We need the left-hand support for the nose camera of a small quadcopter. A matching support on the right shares the load. Datum: the craft's centreline, z = 0 on top of the roof plate; nose toward -y, left is +x.

At the roof it sits on an M2.5 bolt at (14.5, -22), which stands 5 mm above the plate and must also take a 0.5 mm washer and a 2 mm nut. At the camera it meets a flat upright side at x = 9.5, with an M2 thread at y = -44.5, z = -11. That screw is the tilt pivot and, tightened, the clamp.

Propeller tips sweep a circle of 37.5 mm radius about (49.5, -49.5), between z = -6 and -5; nothing may touch them. A knock pushes this support's pivot straight back with 10 N, and it must spring back. Dry weather, 400 a year.

One end must lie flat and the other stand upright, so the part is a single strip with a quarter twist. Powder printing in PA12 makes the twist directly, and nylon gives at a knock and returns.

The strip is 7 mm wide. The knock acts 12 mm below the flat end, so the moment there is 10 x 12 = 120 N mm. At 1.8 mm thick that is 120 / (7 x 1.8² / 6) = 32 MPa, against about 45 at yield. At 1.5 mm it would reach 46 MPa, so only the camera end, where the strip stands on edge to this load, is thinned to 1.5 mm.

The 1.8 mm end also fits the bolt: with washer and nut it uses 4.3 of the 5 mm. The holes are 2.7 and 2.2 mm. The outer edge rises as the strip twists, and the upright end clears the blade tips by 1.4 mm. There is also a 1 mm hole in the twist.

The part in build123d (millimetres):

```python
"""Left cheek. A springy strip: flat under a front nut, a quarter twist, and upright at the camera's side. Here z = 0 is 46 mm below the top of the roof plate."""

from math import cos, radians, sin
from build123d import *

PACK_H = 17
STRAP_T = 1
PAD_T = 2
GRIP_T = 1
PLATE_T = 3
TOP_T = 1.5
GAP = 20.5
POST_X, POST_Y, BOLT_HOLE = 14.5, 22, 2.7
WASHER_D = 6
M2_HOLE = 2.2
PACK_TOP = STRAP_T + PACK_H
PLATE_Z = PACK_TOP + GRIP_T + PAD_T
DECK = PLATE_Z + PLATE_T  # top of the arms
TOP_Z = DECK + GAP
ROOF = TOP_Z + TOP_T
CAMERA_Y = -44.5
CAMERA_Z = DECK + 11
CAMERA_W = 19
CHEEK_W, CHEEK_TAIL, CHEEK_CORNER = 7, 3.8, 1.2
CHEEK_T, TAB_T = 1.5, 1.8
CHEEK_X, TAB_Z = (CAMERA_W + CHEEK_T) / 2, ROOF + TAB_T / 2
CHEEK = [(POST_X, -POST_Y - WASHER_D / 2, TAB_Z, 0, 0, 0, TAB_T), (13.8, -27.3, TAB_Z + 0.1, 15, 3, 6, TAB_T), (12, -29.8, ROOF + 0.15, 25, 20, 30, TAB_T), (10.9, -33, ROOF - 2.1, 12, 36, 68, TAB_T),
         (CHEEK_X + 0.3, -36.6, ROOF - 4.5, 3, 39, 87, 1.7)]
CHEEK_SLOPE, CHEEK_STRAIGHT = 39.5, 5.8  # the flat end at the camera
CHEEK_HOLE, CHEEK_HOLE_AT = 1, (-1, 0.6)  # a small hole in the twist: across and along the strip from its fourth section


def cheek_plane(x, y, z, heading, slope, twist):
    """A plane square to the cheek; its x runs across the strip toward the outer edge, which rises as it twists."""
    place = Location((x, y, z)) * Rot(0, 0, -heading) * Rot(slope, 0, 0) * Rot(0, -twist, 0)
    return Plane(place * Plane.XZ.location)


tab = Plane((POST_X, -POST_Y, TAB_Z), (0, -1, 0), (0, 0, 1))
eye = Plane((CHEEK_X, CAMERA_Y, CAMERA_Z), (0, cos(radians(CHEEK_SLOPE)), sin(radians(CHEEK_SLOPE))), (1, 0, 0))
rows = [*CHEEK, (*eye.from_local_coords((CHEEK_STRAIGHT, 0, 0)), 0, CHEEK_SLOPE, 90, CHEEK_T)]
with BuildPart() as cheek:
    for *place, thick in rows:
        with BuildSketch(cheek_plane(*place)):
            Rectangle(CHEEK_W, thick)
    loft()
    for plane, length, thick, hole in ((tab, -POST_Y - CHEEK[0][1], TAB_T, BOLT_HOLE), (eye, CHEEK_STRAIGHT, CHEEK_T, M2_HOLE)):
        with BuildSketch(plane) as end:
            with Locations((-CHEEK_TAIL, 0)):
                Rectangle(CHEEK_TAIL + length, CHEEK_W, align=(Align.MIN, Align.CENTER))
            fillet(end.vertices().group_by(Axis.X)[0], CHEEK_CORNER)
            Circle(hole / 2, mode=Mode.SUBTRACT)
        extrude(amount=thick / 2, both=True)
    with Locations(cheek_plane(*CHEEK[3][:-1]).location * Pos(CHEEK_HOLE_AT[0], 0, CHEEK_HOLE_AT[1]) * Rot(90, 0, 0)):
        Cylinder(CHEEK_HOLE / 2, 2 * TAB_T, mode=Mode.SUBTRACT)

result = cheek.part
```
